Two of these form the legs of each A-shaped link that tilts a plate, four to a rig and 1,200 a year. From the foot's end as datum, the first 8 mm screw into a nylon ball link, M3 and 10 mm deep, with 2 mm of adjustment each way to level the plate; the other end seats at 33 mm in a 3.4 mm pocket of a plastic coupler, where an M3 set screw comes in from the side at 28.5 mm and must hold it in push and pull, at whatever angle it has been turned to. Each leg carries up to 19 N along its length.

The load is light, so the M3 thread settles the diameter: 3 mm stainless wire, cut to 33 mm and chamfered 0.3 mm at both ends. In 304 it stays bright without plating that would thicken the thread.

The foot is threaded for 10 mm. With 8 mm engaged, the rod can go 2 mm further in or come 2 mm out.

A set screw on a plain round rod would hold by friction alone, and a flat would fix the rod's angle. A groove turned all round does neither: the rod can be turned to any angle for levelling, and the screw's tip still locks it in both directions. The groove is 3 mm wide, centred on the screw, and 2.3 mm in diameter at its floor. Its 4.2 mm² sees 19/4.2 = 4.5 MPa.

The model, in build123d:

```python
"""Pushrod. Threaded M3 at its foot, grooved near its top."""

from build123d import *

M3 = 3
LEAD_IN = 0.3
ROD_L = 33
GROOVE_D, GROOVE_W, GROOVE_FROM_END = 2.3, 3, 4.5  # a set screw's tip lies in each rod's groove and locks it both ways
LOW = (Align.CENTER, Align.CENTER, Align.MIN)

with BuildPart() as rod:
    Cylinder(M3 / 2, ROD_L, align=LOW)
    chamfer(rod.edges().filter_by(GeomType.CIRCLE), LEAD_IN)
    with Locations((0, 0, ROD_L - GROOVE_FROM_END)):
        Cylinder(M3, GROOVE_W, mode=Mode.SUBTRACT)
        Cylinder(GROOVE_D / 2, GROOVE_W)

result = rod.part
```
